The rear terminals of a small upright motor would be open to splashes from the baths near it. They need a cover. Heights are from the motor's rear end face, upwards.

- Motor case: 24 mm diameter, with a 0.8 mm chamfer at its rear edge.
- Terminals stand up to 8 mm high, within an 18 mm circle. They must not touch the cover.
- The leads leave through the motor's side, further down, so the cover needs no opening.
- A cable tie round the case ends 8.5 mm below the end face; stay above it.
- The cover is fixed for good, and its height on the motor should set itself.
- It sits above open baths: no rust, no sharp edge at the top.
- 12 V, and the case stays below 50 °C. 20 a year.

A closed cup that grips the case from above does this. At 20 a year a mould is out of the question, and the shape is round, so I turn it from PVC bar, which neither rusts nor conducts and takes cement well.

The cup is 28 mm in diameter and 19 mm high. Its mouth is bored 24.1 mm for 6 mm, which leaves 0.05 mm all round for cement and ends 2.5 mm above the cable tie. A 0.4 mm chamfer leads it on. Above that the bore steps in to 20 mm, and this shoulder lands on the motor's end face, so the height sets itself.

The narrower bore goes on for 9 mm, 1 mm more than the terminals need, and clears their circle by 1 mm all round. The walls are 1.95 mm at the grip and 4 mm above it, and the roof is 4 mm. A 2 mm chamfer takes the edge off the top.

The part in CadQuery (millimetres):

```python
"""Motor cap, mouth down. z = 0 is the mouth, 6 mm below the motor's rear end face."""

import cadquery as cq

MOTOR_D = 24
MOTOR_CAP_D, MOTOR_CAP_H, MOTOR_CAP_BORE, MOTOR_CAP_DEPTH, MOTOR_CAP_GRIP = 28, 19, 20, 15, 6
CEMENT_GAP = 0.1


def turned(points):
    """Revolves a half section of (radius, z) points."""
    return cq.Workplane("XZ").polyline(points).close().revolve(360, (0, 0), (0, 1))


grip = (MOTOR_D + CEMENT_GAP) / 2
cap = turned([(0, MOTOR_CAP_DEPTH), (MOTOR_CAP_BORE / 2, MOTOR_CAP_DEPTH), (MOTOR_CAP_BORE / 2, MOTOR_CAP_GRIP), (grip, MOTOR_CAP_GRIP), (grip, 0.4), (grip + 0.4, 0),
              (MOTOR_CAP_D / 2, 0), (MOTOR_CAP_D / 2, MOTOR_CAP_H - 2), (MOTOR_CAP_D / 2 - 2, MOTOR_CAP_H), (0, MOTOR_CAP_H)])

result = cap
```
